We need the outer shell of a solar-powered uncrewed boat that weighs about 120 kg loaded and spends six months in salt water and sun. A flat deck, 2,370 mm long and up to 706 mm wide, closes it. Measured aft from the deck's nose and down from its underside, two 22.2 mm keel spars enter at 955 and 1,055 mm through a level bottom 456 mm down. Further aft, through a level bottom 413 mm down, come four 12 mm thruster posts (88 mm across by 100 mm along, centred at 1,863 mm), a 9 mm motor cable at 1,829 mm and a 24.7 mm rudder spigot at 2,230 mm. Two M24 fittings sit in the stern face, 96 mm down and 56 mm either side of the middle. Fasteners also pass through the deck's edge and the shell, in pairs either side of the middle: M8 eyes 36 mm out at 19 mm; M6 solar panel bolts 126 mm out at 185 mm, 333 mm out at 1,265 and 1,511 mm, and 305 mm out at 2,355 mm; M4 solar panel screws 243 mm out at 471 mm, 297 mm out at 725 mm, and 328 mm out at 979, 1,806 and 2,060 mm. Internal frames stand up to 350 mm apart, and the bottom sees 4.5 kPa when the boat is buried to the deck. We build 100 a year and want cheap tooling.

One plug and a sheet of ASA suit 100 hulls a year: the tool is cheap, and ASA stands up to sunlight. The 6.6 mm sheet draws down to about 4 mm. Between frames 350 mm apart, a strip held at both ends sees 0.0045 x 350² / (2 x 4²) = 17 MPa, which ASA carries.

The shape has to leave the plug. The sides flare, by about 15° amidships, the stem rakes 2.5° and the transom 3°. Corners are round so that the sheet can stretch over them: 15 mm at the stem, 25 mm at the transom, 9 mm under the flange. The inside lies on the plug, so the faces that take keel and thruster fittings repeat best.

A flange runs out to the deck's edge and gives a wide, flat bond. The bottom has two level flats, joined by a slope. Holes are loose, 24 mm round the spars and 12.5 mm round the posts, because the fittings inside do the locating and sealing.

CAD program (FreeCAD, mm):

```python
"""Hull. y runs aft from the deck's nose and z runs up; the deck's underside lies at z = 1246."""

import math
import FreeCAD as App
import Part
from FreeCAD import Vector

DECK = 1250
DECK_T = 4
SKIN = 4
SHEER, WATER = DECK - DECK_T, DECK - 320
STEM_R, TRANSOM_R, FLANGE_R, STEM_RAKE, TRANSOM_RAKE = 15, 25, 9, 2.5, 3  # the stem's corners are rounded enough to draw the sheet over
STEM_FILL = 0.15  # the formed skin gathers a little thicker in the stem
STATIONS = [(36, 37, 19, 380), (185, 112, 48, 412), (350, 183, 83, 437), (540, 239, 122, 453), (760, 282, 165, 461), (1000, 307, 203, 462),
            (1250, 317, 235, 463), (1500, 318, 247, 443), (1750, 314, 244, 425), (2030, 304, 232, 424), (2333, 290, 212, 421)]
BILGE = 140  # the greatest height of the turn of the bilge
KEEL_FLAT, STERN_FLAT, RUN_FROM, RUN_TO = DECK - 460, DECK - 417, 1500, 1745  # flats for the keel and for the stern gear
DECK_EDGE = [(56, 0), (150, 185), (220, 350), (275, 540), (317, 760), (342, 1000), (352, 1250), (353, 1500), (349, 1750), (340, 2030), (326, 2370)]
DECK_CORNER = 25
EYES = [(-36, 19), (36, 19)]
ISOLATOR_X, SHORE_X, TRANSOM_DROP, TRANSOM_THREAD = -56, 56, 96, 24  # the main switch and the charging socket, in the transom
FORE_HATCH = (1005, 215, 5)
BAY_Y = FORE_HATCH[0]
SPAR_PITCH = 100
SPAR_MOUTH = 24
SPARS = [-SPAR_PITCH / 2, SPAR_PITCH / 2]
FORE_PANEL, AFT_PANEL = (200, 1050, 8), (1526, 814, 6)
WAFER_PITCH = 127
LUG_STUD = 15
BOW_LUG, MID_LUG, STERN_LUG = 126, 333, 305
LUGS = [(side * x, y, way) for x, y, way in ((BOW_LUG, FORE_PANEL[0], -1), (MID_LUG, sum(FORE_PANEL[:2]), 1), (MID_LUG, AFT_PANEL[0], -1),
                                             (STERN_LUG, sum(AFT_PANEL[:2]), 1)) for side in (-1, 1)]
STUDS = [(x, y + way * LUG_STUD) for x, y, way in LUGS]
BEARERS = [panel[0] + panel[1] / 2 + (k - panel[2] / 2) * WAFER_PITCH for panel in (FORE_PANEL, AFT_PANEL) for k in range(1, panel[2])]
TIE_X = (243, 297, 328)
TIED = {1: TIE_X[0], 3: TIE_X[1], 5: TIE_X[2], 8: TIE_X[2], 10: TIE_X[2]}  # the solar panels' cross bearers that are screwed down through the deck and the hull's flange
TIES = [(i * x, BEARERS[k]) for k, x in TIED.items() for i in (-1, 1)]
TIE_HOLE = 6.5
POD_Y = 1885
STRUT_LEAD = -56
LEAD_HOLE = 18
STRUT_MIDDLE = -22
STRUT_BOLTS = (88, 100)
STRUT_HOLES = [(i * STRUT_BOLTS[0] / 2, j * STRUT_BOLTS[1] / 2) for i in (-1, 1) for j in (-1, 1)]
POST_HOLE = 12.5
RUDDER_Y = 2230
RUDDER_SPIGOT = 24.7
ASTERN = Vector(0, 1, 0)


def hull_form(inset, top):
    """The hull as a solid, that far inside its outer skin and up to that height."""
    last = len(STATIONS) - 1
    sections = []
    for k, (y, sheer, water, depth) in enumerate(STATIONS):
        before, after = STATIONS[max(k - 1, 0)], STATIONS[min(k + 1, last)]
        run = [(v - u) / (after[0] - before[0]) for u, v in zip(before, after)]
        flare = (sheer - water) / (SHEER - WATER)
        shift, rake = {0: (inset, STEM_RAKE), last: (-inset, -TRANSOM_RAKE)}.get(k, (0, 0))
        bilge = DECK - depth + min(0.9 * water, BILGE) + inset * flare
        keel = DECK - depth - run[3] * shift + inset * math.hypot(1, run[3])
        sheer, water = (w + r * shift - inset * math.sqrt(1 + flare ** 2 + r ** 2) for w, r in ((sheer, run[1]), (water, run[2])))
        plane = App.Placement(Vector(0, y + shift, SHEER), App.Rotation(Vector(1, 0, 0), rake))

        def side(z, share=1):
            x = share * (water + (sheer - water) * (z - WATER) / (SHEER - WATER))
            return plane.multVec(Vector(x, 0, z - SHEER))

        # both turns of the bilge in one curve, smooth across the keel
        turn = [side(bilge), side(bilge + 0.55 * (keel - bilge)), side(keel, 0.55)]
        bottom = Part.BSplineCurve()
        bottom.buildFromPolesMultsKnots(turn + [Vector(-p.x, p.y, p.z) for p in reversed(turn)], [4, 2, 4], [0, 1, 2], False, 3)
        topsides = Part.makePolygon([side(bilge, -1), side(top, -1), side(top), side(bilge)])
        sections.append(Part.Wire([bottom.toShape()] + topsides.Edges))
    form = Part.makeLoft(sections, True, False, False, 8)

    for end, radius in ((0, STEM_R + STEM_FILL * inset), (-1, TRANSOM_R)):
        flat_faces = [f for f in form.Faces if isinstance(f.Surface, Part.Plane)]
        face = sorted(flat_faces, key=lambda f: f.CenterOfMass.y)[end]
        form = form.makeFillet(radius - inset, [e for e in face.Edges if e.CenterOfMass.z < top - 5])

    below = [(0, 0), (2400, 0), (2400, STERN_FLAT + inset), (RUN_TO, STERN_FLAT + inset), (RUN_FROM, KEEL_FLAT + inset), (0, KEEL_FLAT + inset), (0, 0)]
    flats = Part.Face(Part.makePolygon([Vector(-400, y, z) for y, z in below])).extrude(Vector(800, 0, 0))
    return form.cut(flats)


def hull_plug(inset):
    """The hull's form under a slab at the level of its flange, with the root of the flange rounded."""
    level = SHEER - SKIN + inset
    slab = Part.makeBox(900, 2560, 30, Vector(-450, DECK_EDGE[-1][1] / 2 - 1280, level))
    plug = hull_form(inset, SHEER + 8).fuse(slab)
    under = [f for f in plug.Faces if isinstance(f.Surface, Part.Plane) and abs(f.CenterOfMass.z - level) < 0.01][0]
    root = [e for w in under.Wires if not w.isSame(under.OuterWire) for e in w.Edges]
    return plug.makeFillet(FLANGE_R + inset, root)


def deck_outline():
    curve = Part.BSplineCurve()
    curve.interpolate([Vector(x, y, 0) for x, y in DECK_EDGE])
    edge = curve.toShape()

    def corner_centre(t):
        tangent = edge.tangentAt(t)
        return edge.valueAt(t) + Vector(-tangent.y, tangent.x, 0) * DECK_CORNER

    # the corners' arcs touch the edge's curve and the straight ends
    ends, arcs, feet = [], [], []
    for y, way in ((DECK_EDGE[0][1], 1), (DECK_EDGE[-1][1], -1)):
        low, high = edge.FirstParameter, edge.LastParameter
        for _ in range(60):
            t = (low + high) / 2
            if corner_centre(t).y < y + way * DECK_CORNER:
                low = t
            else:
                high = t
        centre, touch = corner_centre(t), edge.valueAt(t)
        foot = Vector(centre.x, y, 0)
        middle = (foot - centre) + (touch - centre)
        middle.normalize()
        arcs.append(Part.Arc(foot, centre + middle * DECK_CORNER, touch).toShape())
        ends.append(t)
        feet.append(foot)

    half = [arcs[0], curve.toShape(ends[0], ends[1]), arcs[1]]
    edges = half + [e.mirror(Vector(0, 0, 0), Vector(1, 0, 0)) for e in half]
    edges += [Part.LineSegment(Vector(-p.x, p.y, 0), p).toShape() for p in feet]
    return Part.Face(Part.Wire(Part.sortEdges(edges)[0]))


THRUSTER_POSTS = [(x, POD_Y + STRUT_MIDDLE + y) for x, y in STRUT_HOLES]
HULL_HOLES = [(SPAR_MOUTH, KEEL_FLAT, [(0, BAY_Y + y) for y in SPARS]), (POST_HOLE, STERN_FLAT, THRUSTER_POSTS),
              (LEAD_HOLE, STERN_FLAT, [(0, POD_Y + STRUT_LEAD)]), (RUDDER_SPIGOT + 0.3, STERN_FLAT, [(0, RUDDER_Y)]),
              (6.6, SHEER - SKIN, STUDS), (9, SHEER - SKIN, EYES), (TIE_HOLE, SHEER - SKIN, TIES)]  # diameter, z of the underside, places
TRANSOM_WAY, TRANSOM_HOLE = App.Rotation(Vector(1, 0, 0), -TRANSOM_RAKE).multVec(ASTERN), TRANSOM_THREAD + 0.5
ISOLATOR, SHORE = (Vector(x, STATIONS[-1][0] - TRANSOM_DROP * math.tan(math.radians(TRANSOM_RAKE)), SHEER - TRANSOM_DROP) for x in (ISOLATOR_X, SHORE_X))

hull = hull_plug(0).cut(hull_plug(SKIN))
hull = hull.common(deck_outline().extrude(Vector(0, 0, SHEER + 2)))
bores = [Part.makeCylinder(d / 2, SKIN + 2, Vector(x, y, z - 1)) for d, z, places in HULL_HOLES for x, y in places]
bores += [Part.makeCylinder(TRANSOM_HOLE / 2, SKIN + 2, p + TRANSOM_WAY, TRANSOM_WAY * -1) for p in (ISOLATOR, SHORE)]
hull = hull.cut(bores)

result = hull
Part.show(result)
```
